Up to eight thin stranded wires pass through the middle of a robot joint and twist by a full turn either way, and this piece must keep them from chafing and keep the twist away from their plugs on the joint's circuit board. The board is 1.6 mm thick with a 16 mm hole on the joint's axis and a straight edge 41 mm from it; a tube of 16 mm bore turns 2.2 mm below the board, parts up to 10 mm tall stand on top, and a second bundle comes up past the straight edge. The joint's cover leaves 25 mm above the board on the axis and 35 mm at the edge; 300 are needed a year.

Both bundles need a fixed point before their plugs, and the wires in the hole also need a smooth edge. One printed PA12 piece does all three jobs.

A bush lines the hole, 13.4 mm in bore with rounded mouths. Its rim lies on the board. It reaches 1 mm below, which covers the cut edge and still leaves 1.2 mm to the turning tube.

From the bush an arch 4 mm wide crosses to the straight edge, with 11 mm free beneath for the board's parts. Its outer leg hooks over that edge, so the arch can't swing round the hole. Neither bush nor hook keeps the piece from lifting off, so the rim and the foot of the outer leg are glued to the board before any wire is tied.

The arch's two end faces are the places to tie the wires: one 7 mm from the axis, in line with the bush's wall, the other 2 mm outside the board. An eye of 1.6 × 3 mm behind each takes a cable tie, 15.5 and 22 mm up. The top is 18.5 mm high at the hole and 25.5 mm at the edge, under the cover at both.

The model, in build123d:

```python
"""Large cable guide."""

from types import SimpleNamespace as Sizes
from build123d import *

BOARD_T = 1.6
LARGE = Sizes(
    name="Large", r=59, start=5, branch_z=66, branch_l=70, rim=38, lid_top=59, lid_tilt=14, lid_r=54, lid_edge=8, lid_wall=2.5, standoff=16, pillars=(20, 10, 20),
    seat_r=57, seat_l=10.5, socket_r=52.5, spigot_l=10, spigot_bore=46.5, flange=3, web=2, seam_z=5.4, seam_n=8, screw=4, seam_l=10,
    gear_r=55, spline_r=42.5, cup_r=31.5, spline_z=4, ring_z=14, gear_z=36, ring_pcr=51, spline_pcr=38.5, gear_n=12, ring_l=30, hub_l=16,
    bearing=(25, 37, 7), race=28.8, front_z=37.8, bulkhead=43, stator_r=42.5, gap_r=26.5, stack_z=48, stack=22, end_turn=4, rotor_bore=32,
    room_r=54.5, shield_z=75, shield_pcr=48.5, shield_screw=5, tube=(19, 16), ring_seat=18, seal=(22, 28, 4), boss=(17, 6), dowel=(5, 10), star_r=25, star_t=3, coil=(24, 14), magnet_r=15, disc_r=20,
    retainer_t=1.5, clutch_r=16, clutch_spring=2.4, circlip=(22.9, 1.2, 3), ties=(15.5, 22),
    board_r=50, board_flat=41, pillar_r=43, torque=(140, 150), branch_plug=(32.5, 12), tube_plug=(30, -8), wrist_plug=(20, 14), motor_plug=(30.5, -24), brake_plug=(-26, 25))
GUIDE_WALL, GUIDE_RIM, GUIDE_W, GUIDE_ARCH, GUIDE_EYE = 1.3, 1.5, 4, 11, (1.6, 3)


def outline(points):
    """A sketch whose corners (u, v, r) are rounded by r."""
    with BuildSketch() as s:
        Polygon(*[p[:2] for p in points], align=None)
        for u, v, r in (p for p in points if len(p) == 3):
            fillet(s.vertices().sort_by_distance((u, v, 0))[0], r)
    return s.sketch


def slab(sketch, z0, z1, plane=Plane.XY, mode=Mode.ADD):
    extrude(plane.offset(z0) * sketch, z1 - z0, dir=plane.z_dir, mode=mode)


def guide_masts(j):
    """The faces of the cable guide against which the wires from the tube and those past the board's straight edge are tied."""
    return j.tube[1] / 2 - GUIDE_WALL + 0.3, j.board_flat + 2


j = LARGE

hole, (inner, outer), low, edge = j.tube[1] / 2, guide_masts(j), -BOARD_T - 1, j.board_flat
with BuildPart() as p:
    revolve(Plane.XZ * outline([(hole - GUIDE_WALL, low, 0.8), (hole - 0.1, low), (hole - 0.1, 0), (hole + GUIDE_RIM, 0), (hole + GUIDE_RIM, 2), (hole - GUIDE_WALL, 2, 1.5)]), Axis.Z)
    slab(outline([(inner, 0), (inner + 2.2, 0), (inner + 2.2, GUIDE_ARCH, 2), (edge - GUIDE_RIM, GUIDE_ARCH, 1), (edge - GUIDE_RIM, 0), (edge + 0.15, 0), (edge + 0.15, low), (outer, low, 1),
                  (outer, j.ties[1] + 3.5, 1.5), (inner, j.ties[0] + 3, 1.5)]), -GUIDE_W / 2, GUIDE_W / 2, Plane.XZ)
    with Locations((inner + 3, 0, j.ties[0]), (outer - 3, 0, j.ties[1])):
        Box(GUIDE_EYE[0], GUIDE_W, GUIDE_EYE[1], mode=Mode.SUBTRACT)

result = p.part
```
